- The moving half of the left hinge on a drone's payload hatch.
- Datum: middle of the hinge pin; X aft, Y right (toward the fuselage's centre line), Z up.
- Pin: 2 mm, along Y, held tight in the fixed half.
- Fixed half: a fork 14 wide with a 5.4 gap in its middle; knuckles of 8 mm diameter.
- Hatch: 1 mm skin, its front edge at X 1.5. Its surface lies about 8 below the pin and falls outward by about 15°. For the leaf's screw it has a 2.4 hole, square to the skin at X 10, Y 1, with an M2 nut bonded beneath.
- Motion: 0 to 105°, by hand, at each payload change.
- Load: about 5 N in flight, more when the open hatch is knocked.
- Outdoors, dry, in sun.
- 150 a year.

The foot has to match a skin that curves and slopes, while the pin stays level. At 150 a year that favours nylon powder printing: PA12 needs no tool, and the underside simply takes the skin's own shape, less 0.15 mm for adhesive.

A tongue 4.8 mm wide enters the fork's 5.4 gap, which leaves 0.3 a side. Its knuckle is 8 mm across. Beside it the body is cut back to a radius of 4.3, so the fork's knuckles turn freely. The pin is tight in the fork, so the hole here is 2.25 mm and does the turning.

The body runs 18 mm aft and slopes down to the skin. Adhesive alone could peel when the hatch is knocked, so an M2 screw, 10 mm behind the pin, also goes through the skin. Its head sits in a 4.6 mm recess, 5 mm above the skin.

CAD program (FreeCAD, mm):

```python
"""Left hatch leaf."""

import math
import FreeCAD as App
import Part
from FreeCAD import Vector

AFT = Vector(1, 0, 0)
RIGHT = Vector(0, 1, 0)
DRAFT = math.tan(math.radians(1.5))
PLAY = 0.3
HULL_WIDTH, HULL_HIGH = 95, 56  # half width and height of the fuselage, constant along the hinge
TOP_FULLNESS = 2.2
HINGE_Y, HINGE_Z, HINGE_WIDE, KNUCKLE = 45, 58.5, 14, 4
LEAF_SCREW = (10, 44)
LEAF_SEAT = 5


def spread(a, b, count):
    return [a + (b - a) * k / (count - 1) for k in range(count)]


def oval(width, high, n, count=21):
    """Half a superellipse from one end of its width to the other; its sides lean in by the draft."""
    rays = [(math.cos(a), abs(math.sin(a))) for a in spread(0, math.pi, count)]
    return [((width - DRAFT * high * s * r) * c * r, high * s * r) for c, s in rays for r in [(abs(c) ** n + s ** n) ** (-1 / n)]]


def hull_z(y):
    z = HULL_HIGH
    for _ in range(4):
        z = HULL_HIGH * (1 - abs(y / (HULL_WIDTH - DRAFT * z)) ** TOP_FULLNESS) ** (1 / TOP_FULLNESS)
    return z


def rod(y0, y1, d):
    return Part.makeCylinder(d / 2, y1 - y0, Vector(0, y0, 0), RIGHT)


def about(middle, size):
    return middle - size / 2, middle + size / 2


def hinge_leaf():
    """The tongued leaf on the hatch, right side; it is bonded and screwed."""
    tongue = about(0, 4.8)
    side = [Vector(x, -HINGE_WIDE / 2, z) for x, z in [(0, 0), (13, -2.5), (18, -5.5), (18, -12), (2, -12), (2, -2)]]
    leaf = Part.Face(Part.makePolygon(side + side[:1])).extrude(RIGHT * HINGE_WIDE)
    corner = [e for e in leaf.Edges if (e.CenterOfMass - Vector(13, 0, -2.5)).Length < 1e-3]
    leaf = leaf.makeFillet(4, corner)

    for y0, y1 in [(-HINGE_WIDE, tongue[0]), (tongue[1], HINGE_WIDE)]:
        leaf = leaf.cut(rod(y0, y1, 2 * (KNUCKLE + PLAY)))
    leaf = leaf.fuse(rod(*tongue, 2 * KNUCKLE)).removeSplitter()
    leaf = leaf.cut(rod(-HINGE_WIDE, HINGE_WIDE, 2.25))

    # the screw stands square to the fuselage's back
    x, y = LEAF_SCREW
    out = Vector(0, hull_z(y - 1) - hull_z(y + 1), 2)
    out.normalize()
    seat = Vector(x, y - HINGE_Y, hull_z(y) - HINGE_Z) + out * LEAF_SEAT
    depth = LEAF_SEAT + 1
    leaf = leaf.cut(Part.makeCylinder(2.4 / 2, depth + 1, seat - out * depth, out))
    leaf = leaf.cut(Part.makeCylinder(4.6 / 2, 4, seat, out))

    # the upper half of the fuselage's section
    points = [Vector(-30, y - HINGE_Y, z + 0.15 - HINGE_Z) for y, z in oval(HULL_WIDTH, HULL_HIGH, TOP_FULLNESS)]
    back = Part.BSplineCurve()
    back.interpolate(Points=points, Parameters=[float(k) for k in range(len(points))])
    outline = Part.Wire([back.toShape(), Part.makeLine(points[-1], points[0])])
    return leaf.cut(Part.Face(outline).extrude(AFT * 60)).removeSplitter()


piece = hinge_leaf()

result = piece.mirror(Vector(0, 0, 0), RIGHT)
Part.show(result)
```
